Behind the flasks in a shaking incubator, fans, a cooling coil and a heater hang on the chamber's back wall. A removable screen must turn that space into an air duct and catch the coil's drips. 1,200 a year.

Datum: x from the middle, d forward from the back wall, z up from the floor.

- Ceiling at z 470. Separate plates will close the ends.
- Fans: x ±194, z 187.5, 300 × 56 mm, 47 mm deep. Coil above: 42 mm deep, reaching x ±366. Heater, z 377.5: 45 mm deep.
- Air enters at the fans and leaves above the heater's level.
- The moving table comes within d 44 up to z 78, its fittings within d 48 up to z 96. Flasks stay beyond d 80 and below z 415.
- M4 threads: back wall x ±400, z 95.5; ceiling x ±400, d 90.
- Floor drain: x −188, d 38.
- Air sensor, 7.4 mm neck: x 15, z 237.5.
- Wet, ethanol, 4 to 65 °C.

One folded sheet can be screen, gutter and fixing at once. It is 1 mm stainless 304, for condensate and ethanol, and 902 mm wide to span coil and fans.

From a lip on the back wall a shelf runs forward at about z 105, above the moving table's fittings. It falls 5 mm toward the front, where the upright face dams it. An 8 mm hole in the shelf lets the water drip into the floor drain below. To stand over the drain, the hole keeps 8 mm behind the face, where the shelf is lowest. So about 3 ml stay in the gutter, up to 0.8 mm deep, and must dry or be wiped out with the screen off.

The face stands 50 mm from the wall, which leaves 3 mm in front of the fans. Above the coil it leans forward to 78 mm. That gives the air room past the heater and turns the outlet slightly downward, toward the flasks.

Inlet and outlet each have 70 slots of 32 × 8 mm, about 18,000 mm² in all. One punch makes all 140, so a turret press suits. Four screws hold the sheet, two in the lip under the shelf and two in a lip at the ceiling, all reached from the chamber.

The model, in build123d:

```python
"""Baffle. y runs to the rear, with the back wall at y 598 (d = 598 - y); the chamber's floor lies at z 32.5."""

from build123d import *

SIDES = (-1, 1)
SKIN = 1
CLEAR_M4 = 4.5
LINER_Y = 598
CEILING_Z = 502.5
BAFFLE_X, BAFFLE_Y, BAFFLE_TOP_Y, BAFFLE_Z, BAFFLE_KINK_Z, BAFFLE_LIP = 451, 548, 520, 135, 375, 20
GUTTER_Z = BAFFLE_Z + 5  # the shelf under the coil falls away from the wall
GRILLE_X, GRILLE_Z = 194, 220
BAFFLE_SCREWS = [(s * 400, GUTTER_Z - 12) for s in SIDES]
CEILING_SCREWS = [(s * 400, BAFFLE_TOP_Y - 12) for s in SIDES]
DRAIN = (-188, 560)
SENSOR = (15, 270)
CUT = Mode.SUBTRACT


def across(x):
    """The plane of (y, z) at x."""
    return Plane.YZ.offset(x)


def upright(y):
    """The plane of (x, z) at y."""
    return Plane.XZ.offset(-y)


def on(plane, spots):
    return [plane.location * Pos(p) for p in spots]


def holes(plane, spots, d, depth=5):
    """Holes that reach depth to both sides of the plane."""
    with Locations(*on(plane, spots)):
        Cylinder(d / 2, 2 * depth, mode=CUT)


def slots(plane, spots, size, depth=5):
    with Locations(*on(plane, spots)):
        Box(*size, 2 * depth, mode=CUT)


def grid(middle, pitch, count):
    return [(middle[0] + p.position.X, middle[1] + p.position.Y) for p in GridLocations(*pitch, *count).local_locations]


def fold(plane, points, t, length, r=None):
    """Bent sheet: points are the corners of its right-hand face, the inner radius is r or else t."""
    corners, r = [Vector(p) for p in points], r or t
    ways = [(b - a).normalized() for a, b in zip(corners, corners[1:])]
    left = [way.rotate(Axis.Z, 90) for way in ways]
    with BuildSketch(plane) as strip:
        with BuildLine():
            a, b = corners[0], corners[0] + left[0] * t
            Line(a, b)
            for corner, m, n, way in zip(corners[1:], left, left[1:], ways):
                radii = (r + t, r) if m.cross(n).Z > 0 else (-r, -r - t)
                centre = corner + (m + n) / (1 + m.dot(n)) * radii[0]
                a, b = (TangentArc(Line(p, centre - m * radius) @ 1, centre - n * radius, tangent=way) @ 1 for p, radius in zip((a, b), radii))
            Polyline(a, corners[-1], corners[-1] + left[-1] * t, b)
        make_face()
    extrude(strip.sketch, length, dir=plane.z_dir)


slope = Vector(0, BAFFLE_TOP_Y - BAFFLE_Y, CEILING_Z - BAFFLE_KINK_Z).normalized()
upper = Plane((0, BAFFLE_Y, BAFFLE_KINK_Z), (1, 0, 0), Vector(1, 0, 0).cross(slope))
shelf = Plane((0, BAFFLE_Y, BAFFLE_Z), (1, 0, 0), (0, BAFFLE_Z - GUTTER_Z, LINER_Y - BAFFLE_Y))
with BuildPart() as baffle:
    fold(across(-BAFFLE_X), [(LINER_Y, GUTTER_Z - BAFFLE_LIP), (LINER_Y, GUTTER_Z), (BAFFLE_Y, BAFFLE_Z), (BAFFLE_Y, BAFFLE_KINK_Z),
                             (BAFFLE_TOP_Y, CEILING_Z), (BAFFLE_TOP_Y - BAFFLE_LIP, CEILING_Z)], SKIN, 2 * BAFFLE_X)
    for plane, z in ((upright(BAFFLE_Y), GRILLE_Z), (upper, 92)):
        slots(plane, [p for s in SIDES for p in grid((s * GRILLE_X, z), (36, 11), (7, 5))], (32, 8), 2)
    holes(upright(BAFFLE_Y), [SENSOR], 8)
    holes(upright(LINER_Y), BAFFLE_SCREWS, CLEAR_M4)
    holes(Plane.XY.offset(CEILING_Z), CEILING_SCREWS, CLEAR_M4)
    holes(shelf, [(DRAIN[0], DRAIN[1] - BAFFLE_Y)], 8)  # condensate drips into the drain

result = baffle.part
```
